A rover's upper deck is cut out to save weight. This cover closes the cut-outs, so that sand dust doesn't fall on the circuit boards below.

Seen from above, from the centre of a 20 mm hole in the deck, x to the rear and y to the right:
- The deck is flat laminate, from x = -66 to 70 mm and y = -114 to 114 mm.
- Openings: x from -52 to 54 in both; y from -64 to -18 in one and 18 to 92 in the other. The 20 mm hole must be covered too.
- It carries nothing but dust, indoors and dry.
- It should add as little weight as possible, and be cheap to renew when dirty.
- Two a year.

Since it carries nothing and stays dry, card of 0.5 mm will do. Filling the openings with the deck's own laminate would undo the saving they were cut for. The card weighs about 9 g, at 0.8 g/cm³.

One plain rectangle of 125 x 184 mm covers both openings and the hole. It overlaps the openings by 9 to 16 mm at its outer edges, and lies on the deck between them as well, which is enough to glue it down. It also stays inside the deck's edge all round, so nothing catches it when the deck is handled.

The laser cuts it from a file with no tool to pay for, and a dirty one is peeled off and replaced. The corners have a 1 mm radius, so they don't lift as easily as sharp ones.

The part in CadQuery (millimetres):

```python
"""Deck sheet. The centre of the deck's 20 mm hole is at x = 56, y = 0 here."""

import cadquery as cq

CARD_T = 0.5
CORNER_R = 1
DECK_SHEET = (-6, 119, -76, 108)  # x from, to; y from, to

x0, x1, y0, y1 = DECK_SHEET

result = (
    cq.Workplane("XY")
    .center((x0 + x1) / 2, (y0 + y1) / 2)
    .rect(x1 - x0, y1 - y0)
    .extrude(CARD_T)
    .edges("|Z")
    .fillet(CORNER_R)
)
```
